Between the rear dropout of a bicycle and its rack struts something must bridge a gap, once on each side; that makes twenty a year. Measured from the rear axle, the dropout has an M5 thread 38 mm back and 22 mm up. Three 10 mm aluminium tubes end 138 mm above the axle, 18, 44 and 56 mm behind it; the first two come down steeply, the third nearly level from behind. They are to be welded on, and their outer sides lie in the plane of the dropout's outer face. A brake screw's 10 mm head sits on that face, 3.5 mm behind the axle and 40 mm above it, and must stay free. The rack's box weighs 3 kg and meets bumps of 3 g. Other mounts further forward keep the rack from tipping. Expect rain and mud.

The tubes and the dropout share one plane, so a flat plate laid on that plane reaches both without a bend. It is laser cut from 6 mm 6061-T6, which welds to the tubes.

The top spreads over 68 mm. It reaches 28 mm above the ends of the two steep tubes and 16 mm behind the end of the level one, so each has a lap to weld along. Below, the plate narrows to a 20 mm leg that passes the brake screw's head with about 19 mm to spare. Large radii lead from one width to the other.

The tubes' axes lie 8 mm inside the plate's middle, so the load bends the leg. If one foot takes all 90 N, that is 720 N mm on a section modulus of 87 mm³ at the screw's hole, or 8 MPa. A 5.5 mm hole takes the M5 screw; one is enough, as the forward mounts stop the rack from turning about it.

CAD program (OpenSCAD, mm):

```openscad
// Rack foot.

$fn = 96;
eps = 0.01;

CLEAR_5 = 5.5;
WHEEL_R = 330;
RACK_EYE = [38, 22];
STRUT_LOW = 468;
RACK_FOOT_T = 6;
RACK_FOOT_W = 20;

x = RACK_EYE[0];
y = RACK_EYE[1];
top = STRUT_LOW - WHEEL_R;
w = RACK_FOOT_W / 2;

function xy(c) = [c[0], c[1]];
function unit(v) = v / norm(v);

// The arc of radius r that rounds corner p between its neighbours a and b.
function corner_arc(a, p, b, r) =
    let (
        u = unit(a - p),
        v = unit(b - p),
        half = acos(u * v) / 2,
        centre = p + unit(u + v) * r / sin(half),
        start = p + u * r / tan(half) - centre,
        from = atan2(start[1], start[0]),
        turn = sign(u[1] * v[0] - u[0] * v[1]),
        sweep = 180 - 2 * half,
        steps = ceil($fn * sweep / 360)
    )
    [for (i = [0 : steps])
        let (t = from + turn * sweep * i / steps)
        centre + r * [cos(t), sin(t)]];

// A flat outline; the third number at a corner is its radius.
module outline(corners) {
    n = len(corners);
    polygon([
        for (i = [0 : n - 1])
            each corner_arc(
                xy(corners[(i + n - 1) % n]),
                xy(corners[i]),
                xy(corners[(i + 1) % n]),
                corners[i][2]
            )
    ]);
}

module foot() {
    difference() {
        linear_extrude(RACK_FOOT_T)
            outline([
                [x - w, y - w, 9],
                [x + w, y - w, 9],
                [x + w, top - 30, 20],
                [x + 34, top - 6, 4],
                [x + 34, top + 10, 4],
                [x + 20, top + 28, 6],
                [x - 34, top + 28, 4],
                [x - 28, top - 8, 10],
                [x - w, top - 60, 30]
            ]);
        translate([x, y, -eps])
            cylinder(d = CLEAR_5, h = RACK_FOOT_T + 2 * eps);
    }
}

foot();
```
